Job: join a glove's hose to three valves and a pressure sensor inside a pump unit. Origin: centre of the mouth on the housing's side; x outward, z up, mm.

- Hose plug: nose 5 across, 11.5 long, with a waist 4.6 across at x -6, where a 4.5 x 1.5 O-ring seals it.
- Bush that guides it: spigot 8.3, with an 8.7 band, from x -5 to a shoulder at -1.
- Housing wall: x -5.1 to -2.9, with an 11 wide slot open upward.
- Screw tower: top at (-15.5, 0, -13), hole 3.2.
- Valve barbs: tips at (-15.5, ±14.5, 0) and (-35.5, 17.5, 0), for 6.5 x 4 tube that kinks below a 10 bend radius.
- Sensor boot: 3.9 bore from z 4.4, above x -15.5.
- Battery: top at z -3.8, inward of x -24.

It holds 1.3 bar. Hose tugs must not reach the sensor. 20,000 yearly.

Tees and short tubes would add joints that can leak, so one acetal moulding carries all the passages. Two barbs leave a cross at x -15.5. A 5.2 mm arm runs on over the battery to x -35.5, where a third barb faces its valve. Every tube is then straight and cannot kink.

The hose's tugs go into the housing. Two 13 mm flanges with a 3.6 mm groove between them straddle the wall, and a leg stands on the tower with a pilot for a 2.9 mm screw. The sensor's nipple, 4.2 mm at its top, sits above that leg.

The O-ring lies in a gland 7 mm across and 2.1 mm wide. It has to be open at the front to be moulded and filled, so the bush closes it. The 8.4 mm bore takes the bush's band as an ultrasonic weld, and a chamfer at its mouth catches the flash. Slides form the horizontal bores.

The model, in build123d:

```python
"""Air socket."""

from build123d import *

BARB_D, BARB_CREST, BARB_L, AIR_D = 4.2, 5, 7, 2.4
FLASH_TRAP = 0.4
UNIT_W = 115
WALL = 2.2
TUB_INSET = 2.6
BOSS_D = 6.4
PILOT_D = 2.3
PILOT_DEEP = 10
AIR_Z, CROSS_X = 29, 42  # height of the hose socket and the inner tubes; the socket's cross
SOCKET_D = 10.8
SOCKET_FLANGE = 13
BUSH_D = 8.4
BUSH_L = 5
BUSH_LIP = 1
GLAND_D = 7
GLAND_W = 2.1
NOSE_D = 5
NOSE_L = 11.5
NOSE_PLAY = 0.2
DUMP_AT = (22, 32)
ELBOW_D, ELBOW_BORE = 5.2, 2.6  # the air socket's elbow reaches over the battery, so that the vent tube runs straight
SOCKET_FOOT = 16  # the air socket stands this high on a screw tower under its cross


def spun(points, axis=Axis.X):
    """A solid of revolution from (along, radius) points."""
    with BuildPart() as part:
        with BuildSketch(Plane(axis.position, x_dir=axis.direction, z_dir=Plane(axis.position, z_dir=axis.direction).x_dir)):
            Polygon(*points, align=None)
        revolve(axis=axis)
    return part.part


def rod(d, start, end, axis=Axis.X, end_d=None):
    return spun([(start, 0), (start, d / 2), (end, (end_d or d) / 2), (end, 0)], axis)


def barb(start, axis=Axis.X, root=2):
    """A hose barb that stands on a face at start and is sunk into it by root."""
    end = start + BARB_L
    return spun([(start - root, 0), (start - root, BARB_D / 2), (end - 3, BARB_D / 2), (end - 3, BARB_CREST / 2), (end, BARB_D / 2 - 0.2),
                 (end, 0)], axis)


SOCKET_X, ELBOW_X = CROSS_X - UNIT_W / 2, DUMP_AT[0] - UNIT_W / 2  # the cross and the elbow, from the socket's mouth
SOCKET_PORTS = [Axis((x, 0, 0), (0, y, 0)) for x, y in ((SOCKET_X, -1), (SOCKET_X, 1), (ELBOW_X, 1))]  # to the pressure, vacuum and vent valves
SENSOR_PORT = Axis((SOCKET_X, 0, 0), (0, 0, 1))
CROSS_R, NIPPLE_TOP = 4, 7.6


def socket_bore(mouth):
    guide, gland, r = (NOSE_D + NOSE_PLAY) / 2, -BUSH_L - GLAND_W, ELBOW_BORE / 2
    return spun([(ELBOW_X - r, 0), (ELBOW_X - r, r), (SOCKET_X - 2, r + 0.2), (SOCKET_X - 2, 2), (-NOSE_L - 1, guide), (gland, guide + 0.05),
                 (gland, GLAND_D / 2), (-BUSH_L, GLAND_D / 2), (-BUSH_L, BUSH_D / 2), (-BUSH_LIP - FLASH_TRAP / 2, BUSH_D / 2),
                 (-BUSH_LIP, BUSH_D / 2 + FLASH_TRAP), (mouth, BUSH_D / 2 + FLASH_TRAP), (mouth, 0)])


def socket_passages(end):
    return [spun([(0.5, 0), (0.5, AIR_D / 2 - 0.1), (CROSS_R + BARB_L + 1, AIR_D / 2 + 0.02), (end, AIR_D / 2 + 0.02), (end, 0)], axis)
            for axis in SOCKET_PORTS]


r, flange, outer, inner = SOCKET_D / 2, SOCKET_FLANGE / 2, -TUB_INSET + 0.2, -TUB_INSET - WALL - 1.2
body = spun([(SOCKET_X - CROSS_R, 0), (SOCKET_X - CROSS_R, CROSS_R), (inner - 3, CROSS_R), (inner - 1.5, r), (inner - 1.5, flange),
             (inner, flange), (inner, r), (outer, r), (outer, flange), (-BUSH_LIP, flange), (-BUSH_LIP, 0)])
ports = [*(barb(CROSS_R + 1, axis, CROSS_R) for axis in SOCKET_PORTS), rod(BARB_D + 0.2, 2, NIPPLE_TOP, SENSOR_PORT, BARB_D)]
elbow, sole = rod(ELBOW_D, ELBOW_X - ELBOW_D / 2, SOCKET_X), SOCKET_FOOT - AIR_Z
leg, pilot = rod(BOSS_D - 0.3, sole, -1, SENSOR_PORT, BOSS_D), rod(PILOT_D + 0.1, sole, sole + PILOT_DEEP - 1, SENSOR_PORT, PILOT_D - 0.1)
bores = [socket_bore(0), *socket_passages(CROSS_R + BARB_L + 2), rod(1.8, 0.5, NIPPLE_TOP, SENSOR_PORT, 2), pilot]
with BuildPart() as part:
    add([body, elbow, *ports, leg])
    add(bores, mode=Mode.SUBTRACT)

result = part.part
```
